- Inner half of a toy robot's shoulder: it clasps the arm and turns in the body.
- Datum: shoulder axis; z toward the body, 0 at the joint with the outer half.
- Outer half: radius 19.5; screw bosses 4.6 across at (±9.8, 0), ending at z -0.8.
- Arm: hub of radius 16, 8.6 deep; neck 20 high along +x; two pads, 27 x 16.8 about z 0, at ±120°. Holes of 7.6 at (±9.8, 0).
- Body: face at z 14, wall 1.5; bearing 14.2, ending at z 19.6. Behind the axis, a slot 3.5 wide at radius 15, its end centres 43° above and 66° below level.
- Arm swings from 29° below to 52° above level.
- Click spring on the end at z 19.7: pins 1.9 x 1.5 at (0, ±4.2), one middle screw.
- Loads: 70 mN m clicks; 0.7 N m at the stops when the robot is lifted by its claw.
- 200,000 a year.

The part is a cup with a short shaft on its back, and both can be pulled along z, so it is a single ABS moulding with 1.5 walls.

The shaft is a hollow journal of 14 that ends 0.1 beyond the bearing, so the click spring can be screwed down tight while the arm still turns. A boss 7.5 long inside takes its screw, and two holes of 2.1 take its pins and so the click torque.

For the stops, a curved lug 3 wide, with its end centres 30° apart, stands opposite the arm and enters the slot by 2. 0.7 N m at radius 15 is 47 N; over the lug's root of about 30 mm² that is under 2 MPa.

Windows in the rim let the arm's neck and pads through, which also makes the drum turn with the arm. Two screw tubes of 7.2 pass through the arm's holes to z -2 and centre the outer half's bosses.

CAD program (build123d, mm):

```python
"""Shoulder drum."""

from math import radians, tan
from build123d import *

WALL = 1.5
DRAFT, RIB_DRAFT = 1, 0.6
PLAY = 0.15  # between mouldings, a side
PILOT = 1.8
CLEAR = 2.6
BOSS_D = 4.6
WELL_D, TUBE_D, WELL_FLOOR, SOCKET_H = 4.9, 7.2, 1.4, 1.2
BALL_R = 19.5
DRUM_L = 13.8
PATCH_ANGLE = 120
PATCH_HALF = 8.4
PATCH_LONG = 13.5
LINK_HALF = 8.6
LINK_HIGH = 20
CUFF_X = 28.5
ARM_SCREW_X, ARM_MEET, JOURNAL_R, JOURNAL_L, DETENT_BOSS_L = 9.8, -2, 7, 5.9, 7.5
STOP_R, STOP_W, STOP_ARC = 15, 3, 30  # the shoulder's stop lug
DETENT_PIN_X = 4.2


def both(x, *rest):
    return [(x, *rest), (-x, *rest)]


def disc(r, at=(0, 0)):
    with BuildSketch() as sketch:
        with Locations(at):
            Circle(r)
    return sketch.face()


def block(x0, x1, y0, y1, r=0):
    with BuildSketch() as sketch:
        with Locations(((x0 + x1) / 2, (y0 + y1) / 2)):
            Rectangle(abs(x1 - x0), abs(y1 - y0))
        if r:
            fillet(sketch.vertices(), r)
    return sketch.face()


def outline(points, r=0):
    with BuildSketch() as sketch:
        with BuildLine():
            Polyline(*points, close=True)
        make_face()
        if r:
            fillet(sketch.vertices(), r)
    return sketch.face()


def drafted(face, z0, z1, edge=0, draft=DRAFT):
    """The face at z0, raised or sunk to z1. It narrows by the draft on the way, and its far edge may be rounded."""
    face = face if face.normal_at().Z > 0 else -face
    solid = Solid.extrude_taper(face, (0, 0, abs(z1 - z0)), draft) if draft else Solid.extrude(face, (0, 0, abs(z1 - z0)))
    if edge > 0.2:
        solid = solid.fillet(edge, max(solid.faces(), key=lambda f: abs(f.center().Z)).edges())
    return Pos(0, 0, z0) * (solid if (z1 > z0) == (solid.center().Z > 0) else solid.mirror(Plane.XY))


def post(at, d, root, tip, draft=RIB_DRAFT):
    """A boss, pin or cored hole along z, of diameter d at its tip."""
    plane = Plane((*at, root), z_dir=(0, 0, 1 if tip > root else -1))
    if not draft:
        return Solid.make_cylinder(d / 2, abs(tip - root), plane)
    return Solid.make_cone(d / 2 + abs(tip - root) * tan(radians(draft)), d / 2, abs(tip - root), plane)


def turned(points, at=(0, 0)):
    """A half section of (radius, z), revolved about z."""
    with BuildPart() as body:
        with BuildSketch(Plane.XZ):
            add(outline(points))
        revolve(axis=Axis.Z)
    return Pos(*at) * body.solid()


def bore(at, d, z0, z1):
    return post(at, d, z0, z1, draft=0)


def pilot(at, mouth, floor, d=PILOT):
    """The cored hole of a screw boss, with its lead-in."""
    step, end = 0.3 if floor > mouth else -0.3, d / 2 - abs(floor - mouth) * tan(radians(RIB_DRAFT))
    return turned([(0, mouth - step), (d / 2 + 0.3, mouth - step), (d / 2 + 0.3, mouth), (d / 2, mouth + step), (end, floor), (0, floor)], at)


def seat_of(meet):
    """Where the head of a screw bears in a tube that ends at z = meet."""
    return meet + SOCKET_H + WELL_FLOOR


def well(at, meet, top):
    return post(at, WELL_D, top, seat_of(meet))


def well_end(at, meet):
    """The screw's hole in a tube's floor, and the socket that centres the other half's boss."""
    r = BOSS_D / 2 + 0.08
    return turned([(0, meet), (r + 0.3, meet), (r, meet + 0.4), (r, meet + SOCKET_H), (CLEAR / 2, meet + SOCKET_H), (CLEAR / 2, seat_of(meet)), (0, seat_of(meet))], at)


def shoulder_drum_body(inset=0):
    return drafted(disc(BALL_R - inset), 0, DRUM_L - inset, 0.6 - inset)


def patch_prism(angle, grow=0):
    """The outline of a shoulder pad, as a prism along its radius."""
    with BuildPart() as prism:
        with BuildSketch(Plane.YZ.offset(8)):
            RectangleRounded(2 * (PATCH_LONG + grow), 2 * (PATCH_HALF + grow), PATCH_HALF + grow - 1.5)
        extrude(amount=16)
    return Rot(0, 0, angle) * prism.solid()


def stop_arc(start, end, width, about=(0, 0)):
    with BuildSketch() as sketch:
        SlotArc(Edge.make_circle(STOP_R, Plane((*about, 0)), start, end), width)
    return sketch.face()


ARM_SCREWS = both(ARM_SCREW_X, 0)
JOURNAL_END = DRUM_L + JOURNAL_L


def shoulder_windows():
    """Where the link and its two pads come through the shoulder."""
    return [drafted(block(8, CUFF_X + 5, -LINK_HIGH / 2 - PLAY, LINK_HIGH / 2 + PLAY), 0, LINK_HALF + 0.05, 2.2), *[patch_prism(s * PATCH_ANGLE, 0.1) for s in (1, -1)]]


def drum_wells():
    return [well(at, ARM_MEET, DRUM_L) for at in ARM_SCREWS]


def journal(inset=0):
    return post((0, 0), 2 * (JOURNAL_R - inset), DRUM_L - 2, JOURNAL_END - inset)


with BuildPart() as drum:
    add([shoulder_drum_body(), journal()])
    chamfer(drum.edges().group_by(Axis.Z)[-1], 0.4)
    add([shoulder_drum_body(WALL), journal(WALL), *shoulder_windows()], mode=Mode.SUBTRACT)
    add([post(at, TUBE_D, DRUM_L - 1, ARM_MEET) for at in ARM_SCREWS])
    add(post((0, 0), BOSS_D, JOURNAL_END - 1, JOURNAL_END - DETENT_BOSS_L))  # for the detent's screw
    add(drafted(stop_arc(180 - STOP_ARC / 2, 180 + STOP_ARC / 2, STOP_W), DRUM_L - 0.5, DRUM_L + 2.2, draft=RIB_DRAFT))
    add(drum_wells(), mode=Mode.SUBTRACT)
    add([well_end(at, ARM_MEET) for at in ARM_SCREWS] + [pilot((0, 0), JOURNAL_END, JOURNAL_END - DETENT_BOSS_L)], mode=Mode.SUBTRACT)
    add([bore((0, y), 2.1, JOURNAL_END - WALL, JOURNAL_END) for y in (DETENT_PIN_X, -DETENT_PIN_X)], mode=Mode.SUBTRACT)

result = drum.part
```
